A machine base consists of seven hollow planks, each 100 mm wide and 25 mm thick. This part closes the planks' ends on one side, holds the planks in line and carries two of the base's four feet.

Measured from the front of the 700 mm deep base:

- Planks: each has two M5 threads in its end, 16 mm deep, 25 and 75 mm from its front side and 15 mm below its top. The part's top must be flush with theirs.
- Feet: M6 studs, 7 mm long, at 60 and 640 mm, pointing up into the part.
- End covers: 3 mm thick, one at each end within the 700 mm, each with a central peg of 6.8 mm that goes in 7 mm and has ribs standing 0.3 mm proud.
- Load: the machine weighs 22 kg. On an uneven bench one foot may take 110 N.
- Earth: the machine runs on 220 V, and its base is earthed at one plank. The screws through this part must join the other planks to it, metal to metal.
- Yearly need: 200.

The part is a straight beam with fixings on three sides, which a stock 30 x 30 slotted profile in anodised 6063 offers without milling. It is sawn to 694, which leaves 3 at each end for the covers. Their pegs press into the 6.8 core.

Fourteen holes of 5.5 go across it, at the planks' 25 and 75 positions less the 3 mm cover. The plank threads lie 15 below the top, which is the profile's own middle, so the tops come flush with the holes on the centre line.

Each hole is counterbored 9.5 wide and 9.5 deep, which is 0.5 into the floor of the outer slot. At 9 deep, the counterbore would take nothing off the floor, and the stock's anodising would stay under the heads and insulate them. The last 0.5 bares the metal, so the screws join all planks to the earthed one. The heads vanish in the profile, and a 35 mm screw reaches 14.5 into the plank, still short of the thread's 16.

The slot underneath takes nuts for the feet. It is 9 deep, so the 7 mm studs don't bottom, and the feet need no holes of their own.

The model, in FreeCAD:

```python
"""Edge profile. z runs along it from its front end, 3 mm behind the base's front; x is upright, and +y is the outer side, away from the planks."""

import math
import FreeCAD as App
import Part
from FreeCAD import Vector

Y = Vector(0, 1, 0)
Z = Vector(0, 0, 1)
CORE = {2: 1.6, 3: 2.5, 4: 3.3, 5: 4.2, 8: 6.8, 16: 14.5}
CLEARANCE = {3: 3.4, 4: 4.5, 5: 5.5, 8: 9}
COUNTERBORE = {3: 6.5, 4: 8, 5: 9.5, 8: 15}
PLANKS = 7
PLANK_W = 100
PORT_YS = (25, 75)
PROFILE, PROFILE_SLOT, PROFILE_LIP, PROFILE_DEPTH, CAP_T = 30, 8.2, 2, 9, 3
EDGE_BARED = 0.5  # how far the counterbores go into the slot's floor, to bare the metal under the screw heads for the earth
BASE_D = PLANKS * PLANK_W
EDGE_L = BASE_D - 2 * CAP_T


def clearance(m, at, way, depth, counterbore):
    """A through hole for a screw; at is its mouth on the side of the head."""
    hole = Part.makeCylinder(CLEARANCE[m] / 2, depth, at, way)
    seat = Part.makeCylinder(COUNTERBORE[m] / 2, counterbore, at, way)
    return hole.fuse(seat)


def corners(outline):
    """For each (x, y) or (x, y, radius) of a closed outline: where its arc starts, its middle and its end."""
    points = [Vector(p[0], p[1], 0) for p in outline]
    for before, here, after, given in zip(points[-1:] + points, points, points[1:] + points[:1], outline):
        r = given[2] if len(given) > 2 else 0
        if not r:
            yield here, here, here
            continue
        back, on = (before - here).normalize(), (after - here).normalize()
        half = math.acos(back.dot(on)) / 2
        middle = here + (back + on).normalize() * (r / math.sin(half) - r)
        yield here + back * (r / math.tan(half)), middle, here + on * (r / math.tan(half))


def outline_wire(outline):
    arcs, edges = list(corners(outline)), []
    for (start, middle, end), following in zip(arcs, arcs[1:] + arcs[:1]):
        if (end - start).Length > 1e-6:
            edges.append(Part.Arc(start, middle, end).toShape())
        if (following[0] - end).Length > 1e-6:
            edges.append(Part.LineSegment(end, following[0]).toShape())
    return Part.Wire(edges)


def oblong(x0, x1, y0, y1, r=0):
    return [(x0, y0, r), (x1, y0, r), (x1, y1, r), (x0, y1, r)]


def mirrored(half):
    """The other half of an outline, on the far side of x = 0."""
    return [(-p[0], *p[1:]) for p in reversed(half)]


def spun(points, angle):
    cos, sin = math.cos(math.radians(angle)), math.sin(math.radians(angle))
    return [(p[0] * cos - p[1] * sin, p[0] * sin + p[1] * cos, *p[2:]) for p in points]


def profile_section():
    """30 x 30 profile with four slots of 8, corner hollows and a core for M8."""
    face, lip, floor, core = PROFILE / 2, PROFILE / 2 - PROFILE_LIP, PROFILE / 2 - PROFILE_DEPTH, CORE[8] / 2
    slot = [(PROFILE_SLOT / 2, face, 0.4), (PROFILE_SLOT / 2, lip), (PROFILE_SLOT, lip, 0.4), (PROFILE_SLOT, floor + 4, 0.4), (PROFILE_SLOT - 4, floor, 0.4)]
    side = [(face, face, 1.5), *slot, *mirrored(slot)]
    outline = outline_wire([p for k in range(4) for p in spun(side, 90 * k)])
    hollows = [outline_wire(spun(oblong(9.8, 13.3, 9.8, 13.3, 0.6), 90 * k)) for k in range(4)]
    hollows.append(Part.Wire(Part.Circle(Vector(0, 0, 0), Z, core).toShape()))
    return Part.makeFace([outline, *hollows], "Part::FaceMakerBullseye")


EDGE_HOLES = [clearance(5, Vector(0, PROFILE / 2, k * PLANK_W + y - CAP_T), -Y, PROFILE - PROFILE_DEPTH, PROFILE_DEPTH + EDGE_BARED) for k in range(PLANKS) for y in PORT_YS]

bar = profile_section().extrude(Z * EDGE_L)

result = bar.cut(EDGE_HOLES).removeSplitter()
Part.show(result)
```
